- Hangs one leg of a walking robot under its torso. The leg's top servo sits in a cradle that is tilted by 40 degrees.
- Datum: the torso's underside at the robot's middle plane; mm.
- Torso: M3 threads 14 and 56 out from the middle, 14 to front and rear; a 6 peg, 2.5 long, 46 out; a grommet for the leg's leads, its flange 16 across and 1.5 thick, 45 out and 31 to the rear.
- Cradle: flange 40.8 along the slope and 54 front to back. The middle of its upper face lies 18.1 out and 18.5 down; the cradle hangs from there outward and down. Holes of 3.6 at ±10.5 along the slope and ±22.7 front to back, and a 6.3 hole in the middle.
- The other leg's mount begins at the middle plane.
- Loads: 34 N of weight; 4.9 N m about the front-to-back axis, 2.9 N m about the slope.
- Dry rooms; two a robot, 300 a year.

The piece is a wedge between a level and a slanted face. A solid block would be heavy and would hide the torso's screws, so I use two 3 mm plates, the slanted one rising outward into the level one, with a 6 mm rib between them. It is printed in PETG with the top plate on the bed.

The 4.9 N m pulls on screws only 21 mm apart: 4.9 / 0.021 = 233 N, or 117 N for each of two. Threads cut in plastic would wear at that, so threaded inserts are melted into bosses 4.2 mm deep on the slanted plate.

The torso's screws are countersunk in the top plate and driven from below, through 7.3 mm holes in the slanted one where it lies in the way. A peg on the slanted face centres the cradle. The piece stops 0.2 mm short of the middle plane, and turned round it serves the other leg.

The part in CadQuery (millimetres):

```python
"""Hip mount. Half of the pelvis: a plate under the torso, a slanted plate with inserts for the cradle, and a rib between them."""

import cadquery as cq

SERVO_TAIL = 35.1
M3_SINK_D = 6.72
M3_COARSE = 3.6  # ISO 273 coarse, where a screw joins two prints, whose holes stray from each other
INSERT_D = 4
LEAD_IN = 0.6
PILOT_D, PILOT_L = 6, 2.5  # the printed peg that centres the cradle
PILOT_HOLE = 6.3
FLANGE_BOSS = (8.4, 4.2)
POCKET_PLAY = 0.2
SLEEVE_HALF = 20.4  # half the cradle's flange, along the slope
TORSO_Z = 282.5
LEG_X, HIP_Z, HIP_SLANT, HIP_LINK = 76, 195, 40, 51
PELVIS_PLATE, PELVIS_R, PELVIS_RIB, RIB_ROOT = (65, 44.6, 3), 7.5, 6, 2.2
PELVIS_SCREWS, PELVIS_PILOT_X = ((14, 56), 14), 46
FLANGE_T = 4
FLANGE_HALF_D = 27
FLANGE_SCREW = (10.5, 22.7)

BRANCH = cq.Location((LEG_X, 0, HIP_Z), (0, 1, 0), -HIP_SLANT)  # the left leg's tilted frame; its z climbs to the slanted plate


def corners_of(width, height):
    return [(u * width / 2, v * height / 2) for u in (1, -1) for v in (1, -1)]


def both_sides(*corners):
    """These corners, and their mirror images in u on the way back."""
    return [*corners, *[(-u, v) for u, v in reversed(corners)]]


FLANGE_SPOTS = corners_of(2 * FLANGE_SCREW[0], 2 * FLANGE_SCREW[1])
FLANGE_SEAT = (
    cq.Location((0, 0, -TORSO_Z)) * BRANCH * cq.Location((0, 0, HIP_LINK + SERVO_TAIL + FLANGE_T))
)  # where cradle and mount meet
PELVIS_SPOTS = [(x, way * PELVIS_SCREWS[1]) for x in PELVIS_SCREWS[0] for way in (1, -1)]

width, depth, thick = PELVIS_PLATE
slope = SLEEVE_HALF + width / 2
low_end = (-SLEEVE_HALF, 0, 0)

# the slanted plate and the rib, drawn flat in the frame of the seat
flange = cq.Workplane("XY", origin=low_end).box(slope, 2 * FLANGE_HALF_D, thick, centered=(False, True, False))
rib = cq.Workplane("XY", origin=low_end).box(slope, PELVIS_RIB, width, centered=(False, True, False))
rib_foot = (
    cq.Workplane("YZ", origin=low_end)
    .polyline(both_sides((PELVIS_RIB / 2 + RIB_ROOT, thick), (PELVIS_RIB / 2, thick + RIB_ROOT)))
    .close()
    .extrude(slope)
)
bosses = cq.Workplane("XY").pushPoints(FLANGE_SPOTS).circle(FLANGE_BOSS[0] / 2).extrude(FLANGE_BOSS[1])
inserts = cq.Workplane("XY").pushPoints(FLANGE_SPOTS).circle(INSERT_D / 2).extrude(FLANGE_BOSS[1])
pilot = cq.Workplane("XY").circle(PILOT_D / 2).extrude(-PILOT_L).faces("<Z").chamfer(LEAD_IN)
flange = flange.union(rib).union(rib_foot).union(bosses).cut(inserts).union(pilot)

# tilted into place, and trimmed under the torso's plate
rib_head = (
    cq.Workplane("YZ")
    .polyline(both_sides((PELVIS_RIB / 2, -thick - RIB_ROOT), (PELVIS_RIB / 2 + RIB_ROOT, -thick)))
    .close()
    .extrude(width / 2)
)
room = cq.Workplane("XY", origin=(POCKET_PLAY, 0, -width)).box(
    width - POCKET_PLAY, 2 * width, width - thick, centered=(False, True, False)
)
part = cq.Workplane(obj=flange.val().moved(FLANGE_SEAT)).union(rib_head).intersect(room)

plate = (
    cq.Workplane("XY", origin=(POCKET_PLAY, 0, -thick))
    .box(width - POCKET_PLAY, depth, thick, centered=(False, True, False))
    .edges("|Z")
    .fillet(PELVIS_R)
)
pilot_hole = cq.Workplane("XY").center(PELVIS_PILOT_X, 0).circle(PILOT_HOLE / 2).extrude(-thick)
drivers = (
    cq.Workplane("XY", origin=(0, 0, -thick))
    .pushPoints(PELVIS_SPOTS)
    .circle((M3_SINK_D + 0.6) / 2)
    .extrude(thick - width)
)  # the driver's way
part = part.union(plate).cut(pilot_hole).cut(drivers)

# for M3 ISO 10642 screws whose heads lie flush with the plate's underside
underside = cq.Workplane(cq.Plane(origin=(0, 0, -thick), xDir=(1, 0, 0), normal=(0, 0, -1)))
result = part.copyWorkplane(underside).pushPoints(PELVIS_SPOTS).cskHole(M3_COARSE, M3_SINK_D + 0.3, 90)
```
